A laser welding head is carried by a bracket on a robot's wrist. It has to stand off from the bracket's upright plate, parallel to it, so that the beam lies where the robot expects it. 60 a year.

- The distance from the plate's face to the head's back is 50.
- The head has four M6 threads, 60 across and 150 along. The plate has clearance holes in the same pattern, and the screws come from behind it.
- The head's back is 96 wide and 312 long; the plate is 130 wide.
- The welding torch's arm lies on the same face of the plate. Its lower edge is 97 above the middle of the screw pattern.
- The head weighs 7 kg, with its centre of mass within 110 of the plate. Allow 3 g in any direction.
- Every gram counts against the robot's payload; at most 1.5 kg.
- Spatter and fume nearby.

The load is small: 7 × 9.81 × 3 = 206 N at 110 mm makes 23 N m, or about 190 N on each of two screws. What matters is that both faces are flat and parallel, because any tilt moves the focus. So I start from aluminium plate 55 thick, and mill both faces down to 50, parallel within 0.05.

At 90 × 190 it surrounds the screw pattern, with 15 beside each screw's centre and 20 beyond it. Its upper end, 95 from the middle, passes the torch's arm by 2, so it can't grow that way. Solid, it would weigh 2.3 kg. A window of 66 × 120 through the middle brings that to 1.24 kg. The window stops 11.7 short of the screw holes, so each screw clamps a solid end, and the side walls stay 12 thick.

The window's R12 corners suit a sturdy cutter at this depth. The four holes are 6.6, plain clearance for the screws. They don't locate the head: 0.3 of play at 81 from the middle lets it turn by 0.2 degrees on the plate, and the focus, some 520 away, then moves by nearly 2 mm. So the robot's tool point is measured again whenever the head has been off. The aluminium is left bare.

The part in CadQuery (millimetres):

```python
"""Connecting block."""

import cadquery as cq

CLEAR = {3: 3.4, 4: 4.5, 5: 5.5, 6: 6.6, 8: 9, 10: 11, 12: 13.5, 16: 17.5}
HEAD_SCREWS = (60, 150)
BLOCK = (90, 190, 50)
ON = (True, True, False)


def rounded_rectangle(w, h, r):
    return cq.Sketch().rect(w, h).vertices().fillet(r)


def make_connecting_block():
    window = (
        cq.Workplane("XY")
        .placeSketch(rounded_rectangle(BLOCK[0] - 24, HEAD_SCREWS[1] - 30, 12))
        .extrude(BLOCK[2])
    )
    return (
        cq.Workplane("XY")
        .box(*BLOCK, centered=ON)
        .faces(">Z")
        .workplane()
        .rarray(*HEAD_SCREWS, 2, 2)
        .hole(CLEAR[6])
        .cut(window)
    )


result = make_connecting_block()
```
